Where a 40 mm armoured umbilical leaves the steel lifting socket of an underwater vehicle, it must not chafe or kink at the socket's 44 mm mouth when the line slackens and swings. Design the collar that sits on top of the socket. The seat is a flat steel ring, 236 mm in diameter, level with the mouth, with four M12 threads at a radius of 90 mm. The ship's docking head comes down over the collar, so nothing may be wider than the ring. It works in sun, salt water and cold, and two are needed a year.

The collar has to be softer than the armour wires, slippery and tough in the cold, so it is HDPE. For two a year it is turned from solid bar, with no mould to pay for.

It is 236 mm wide, flush with the ring, and 200 mm high, with a bevelled top edge to lead the docking head on. The bore is 42 mm for the first 20 mm and then opens in a curve of 400 mm radius to 128 mm at the top, with the rim rounded to 10 mm. That guides a lean of up to about 26°, if the umbilical's maker allows so tight a bend. Every swing bears on the start of the curve, so that is where the collar's own wear will show first.

The bore has to be closer than the mouth to keep the umbilical off the steel: there is 2 mm of room round it in the mouth and 1 mm in the bore, so it meets the plastic first. A 60 mm bore with a straight taper would leave 10 mm, and the umbilical would chafe and bend on the mouth's edge first, and then on the sharp edges of the taper. Once the bore has worn by 1 mm, the steel is within reach again and the collar is due for replacement.

Four shoulder screws sit 30 mm above the seat, at the bottom of 26 mm counterbores. They tighten on their steel shoulders and stay tight when the plastic creeps. Four blind holes of 25 mm enter from the sides.

The part in FreeCAD (millimetres):

```python
"""Bend restrictor."""

import math
import FreeCAD as App
import Part
from FreeCAD import Vector


def polar(radius, angle, centre=(0, 0)):
    return centre[0] + radius * math.cos(math.radians(angle)), centre[1] + radius * math.sin(math.radians(angle))


def circle_of(count, radius, first=0, centre=(0, 0)):
    return [polar(radius, first + 360 * k / count, centre) for k in range(count)]


SHOULDERS = {6: (8, 11, 13, 5.5, 4), 10: (12, 16, 18, 9, 6), 12: (16, 18, 24, 11, 8)}  # ISO 7379 by thread: shoulder, thread length, head, its height, key
SHOULDER_HOLE = {d: size[0] + 0.5 for d, size in SHOULDERS.items()}
Z = Vector(0, 0, 1)


def outline(*corners):
    """A face inside corners (x, z), or (x, z, radius) where they are rounded."""
    points = [Vector(corner[0], 0, corner[1]) for corner in corners]
    marks = []
    for k, corner in enumerate(corners):
        here, radius = points[k], sum(corner[2:])
        back = (points[k - 1] - here).normalize()
        on = (points[(k + 1) % len(points)] - here).normalize()
        half = back.getAngle(on) / 2
        reach = radius / math.tan(half)
        middle = (back + on).normalize()
        marks.append((here + back * reach, here + middle * (radius / math.sin(half) - radius), here + on * reach))
    return joined(marks)


def joined(arcs):
    """A face from three-point arcs, with lines between them."""
    edges = []
    for (a, b, c), following in zip(arcs, arcs[1:] + arcs[:1]):
        if (a - c).Length > 1e-6:
            edges.append(Part.Arc(a, b, c).toShape())
        if (c - following[0]).Length > 1e-6:
            edges.append(Part.LineSegment(c, following[0]).toShape())
    return Part.Face(Part.Wire(edges))


def bores(d, starts, along, depth):
    return [Part.makeCylinder(d / 2, depth, start, along) for start in starts]


def turned(*profile):
    """Revolves a half section of (diameter, z) corners about Z."""
    return outline(*((d / 2, *rest) for d, *rest in profile)).revolve(Vector(0, 0, 0), Z, 360)


def level(places, z):
    return [Vector(x, y, z) for x, y in places]


# The bore is closer than the socket's 44 mouth; its curve of 400 radius starts 20 above the seat
collar = turned((42, 0), (236, 0), (236, 170), (220, 200), (127.5, 200, 10), (42, 111.5, 400))
for hole in bores(SHOULDER_HOLE[12], level(circle_of(4, 90, 45), 0), Z, 30):
    collar = collar.cut(hole)
for hole in bores(26, level(circle_of(4, 90, 45), 30), Z, 170):
    collar = collar.cut(hole)
# 25 deep from the outside diameter, with 10 of run-in
for x, y in circle_of(4, 1):
    for hole in bores(25, level([(128 * x, 128 * y)], 90), Vector(-x, -y, 0), 35):
        collar = collar.cut(hole)

result = collar.removeSplitter()
Part.show(result)
```
